Design the tube that encloses an outdoor actuator's ball screw and keeps its nut from turning over 300 mm of travel; the yearly need is 20,000, and water, mud and -40 to +85 °C are normal. It spans 324.4 mm between a housing and a front cap, each with M5 screws at (±22, ±18) from the screw's axis, a metal land 46.6 mm wide from 22.3 mm below to 19.3 mm above that axis, and a 1 mm gasket round the land. Inside slides an acetal guide, 30 mm long, whose rear 14 mm stand free in the housing at the rear stop, with a body 35 mm square on rounded corners and side wings 48.7 mm across and 25.7 mm high, which brings 18,000 N x 10 mm / 2π = 28.6 Nm but no thrust; a magnet on top of the nut must reach an 8 x 3 x 14 mm Hall sensor at each end, and the front sensor's leads must run back to the housing clear of the guide.

The section is the same all the way along, so I extrude it in aluminium, saw it, tap its ends and anodise it. Its 800 mm² weigh 0.7 kg over this length; steel would weigh 2.0 kg and would shield the sensors from the magnet.

Four corner rails face the guide's wings with 0.15 mm of play. The torque bears on two of them, about 21 mm from the axis: 28.6 Nm / (2 x 0.021 m) = 0.7 kN each, spread over 30 mm of guide, but over only 16 mm at the rear stop.

The rails also hold the screw ports, 4.2 mm wide and tapped M5 for 14 mm at both ends, and they bear on the metal lands. The 2.5 mm outer wall is left for the gasket.

A raised back makes room for a closed duct, 18 x 2.4 mm and deeper in the middle. It takes both sensors and keeps the leads away from the moving guide. A shallow groove runs along each side of the back.

CAD program (OpenSCAD, mm):

```openscad
// Cover tube.

$fn = 96;
eps = 0.01;

WALL = 2.5;
GASKET_GAP = 0.8;
X_FRONT = 38;
PORT_THREAD = 14;
TUBE_HALF = 27;
TUBE_BOTTOM = -26;
SHOULDER = 22.8;
RIDGE_HALF = 14;
RIDGE = 27;
PORTS = both([[22, 18], [22, -18]]);
RAIL = 13;
CEILING = 18.3;
DUCT = [18, 2.4];
X_CAP = 364;
TUBE_LENGTH = X_CAP - X_FRONT - 2 * GASKET_GAP;
SENSOR = [0, RIDGE - WALL];
SENSOR_SIZE = [8, 3];

function both(places) = [for (p = places, side = [-1, 1]) [side * p[0], p[1]]];

module rod(d, z0, z1, places = [[0, 0]]) {
    for (place = places)
        translate([place[0], place[1], z0])
            cylinder(d = d, h = z1 - z0);
}

module rounded_rectangle(size, r) {
    offset(r = r)
        square([size[0] - 2 * r, size[1] - 2 * r], center = true);
}

module tube_outline() {
    offset(r = -0.5) offset(delta = 0.5) {
        translate([0, (TUBE_BOTTOM + SHOULDER) / 2])
            rounded_rectangle([2 * TUBE_HALF, SHOULDER - TUBE_BOTTOM], 3);
        translate([0, RIDGE - 10])
            rounded_rectangle([2 * RIDGE_HALF, 20], 0.8);
    }
}

// The inside of the tube, with four rails round the screw ports.
module tube_bore() {
    offset(r = -1.5) offset(delta = 1.5)
        offset(r = 1.5) offset(delta = -1.5)
            difference() {
                translate([-(TUBE_HALF - WALL), TUBE_BOTTOM + WALL])
                    square([2 * (TUBE_HALF - WALL), CEILING - TUBE_BOTTOM - WALL]);
                for (x = [-1, 1], y = [-1, 1])
                    translate([x * TUBE_HALF, y * (RAIL + 19 / 2)])
                        square(19, center = true);
            }
}

module tube_section() {
    difference() {
        tube_outline();
        for (place = both([[RIDGE_HALF, SHOULDER + 1.9]]))  // grooves for outside sensors
            translate(place)
                rounded_rectangle([4.6, 2], 0.6);
        tube_bore();
        // a closed duct for the end sensors and their leads
        translate(SENSOR) {
            translate([0, -DUCT[1] / 2])
                rounded_rectangle(DUCT, 1);
            translate([0, -(SENSOR_SIZE[1] + 0.4) / 2])
                rounded_rectangle([SENSOR_SIZE[0] + 0.4, SENSOR_SIZE[1] + 0.4], 0.5);
        }
        for (place = PORTS)
            translate(place)
                circle(2.1);
    }
}

difference() {
    linear_extrude(TUBE_LENGTH)
        tube_section();
    rod(5, -eps, PORT_THREAD, PORTS);
    rod(5, TUBE_LENGTH - PORT_THREAD, TUBE_LENGTH + eps, PORTS);
}
```
